Four arms of a quadcopter frame meet at its centre, clamped between two plates 2.5 mm thick that the arms hold 5.5 mm apart. Their bolts alone would let a slack arm swing 0.7 degrees, so a central piece must guide each root and line the plates up with each other. The arms lie 33.1 degrees either side of the x axis, and their roots and both plates will be cut to suit the piece. It must stay clear of 3.2 mm board holes at (±10, ±10) from the centre and must never take the bolts' clamping force. It sees sideways knocks on the arms and may touch bare wires; 3,000 a year are wanted at low cost.

Guiding four roots at once suggests a flat X, with one tongue along each arm. Each tongue is 4 mm wide and 7 mm long from its crotch, and its tip stops about 2 mm short of the board hole. That leaves the arm a wall there.

The thickness settles the clamping question. At 7 mm the key fills the 5.5 mm between the plates and has 1.5 mm left to locate them. With seats 1 mm deep in both plates there is 7.5 mm of room, so 0.5 mm stays free and the bolts squeeze only the arms.

It is routed from phenolic sheet, which insulates and needs no tool of its own. Corners of 1.7 mm radius suit a router cutter and help the forks find the tongues. The waist between the tongues is 5 mm wide.

The model, in build123d:

```python
"""Arm key. Lines up the two bottom plates, guides the arms in and holds them to 0.35 degrees even on slack bolts"""

import math
from build123d import *

KEY_T = 7
STACK_PITCH = 30.5
MOTOR_X, MOTOR_Y = 91.5, 65
ARM_ANGLE = math.degrees(math.atan2(MOTOR_Y - STACK_PITCH / 2, MOTOR_X - STACK_PITCH / 2))
KEY_W, KEY_L, KEY_R = 5, 12, 1.7  # across the waist, between the crotches, at the corners
TONGUE_W, TONGUE_L = 4, 7


def profile(corners, least_r=0):
    """A closed outline of straight lines, rounded at each corner."""
    with BuildSketch() as sketch:
        Polygon(*[corner[:2] for corner in corners], align=None)
        for x, y, radius in corners:
            if radius:
                fillet(sketch.vertices().sort_by_distance((x, y, 0))[0], max(radius, least_r))
    return sketch.sketch


def mirrored(corners):
    return [(-x, y, r) for x, y, r in reversed(corners) if x]


def symmetric(half, least_r=0):
    return profile(half + mirrored(half), least_r)


def tongue(gap):
    """The key's corners in the +x +y quarter, gap outside it: crotch, both corners of the tongue's tip, waist."""
    along, across = Vector(1, 0).rotate(Axis.Z, ARM_ANGLE), Vector(0, -1).rotate(Axis.Z, ARM_ANGLE)
    outer = Vector(0, KEY_L / 2) + along * (TONGUE_L + gap) - across * gap
    inner = outer + across * (TONGUE_W + 2 * gap)
    crotch, waist = (tip - along * (tip.X - x) / along.X for tip, x in ((outer, 0), (inner, KEY_W / 2 + gap)))
    return [(0, crotch.Y), (outer.X, outer.Y), (inner.X, inner.Y), (waist.X, waist.Y)]


def key_outline(gap=0):
    quarter = [(x, y, KEY_R + side * gap) for (x, y), side in zip(tongue(gap), (-1, 1, 1, -1))]
    return symmetric(quarter + [(x, -y, r) for x, y, r in reversed(quarter)])


with BuildPart() as key:
    extrude(key_outline(), KEY_T)

result = key.part
```
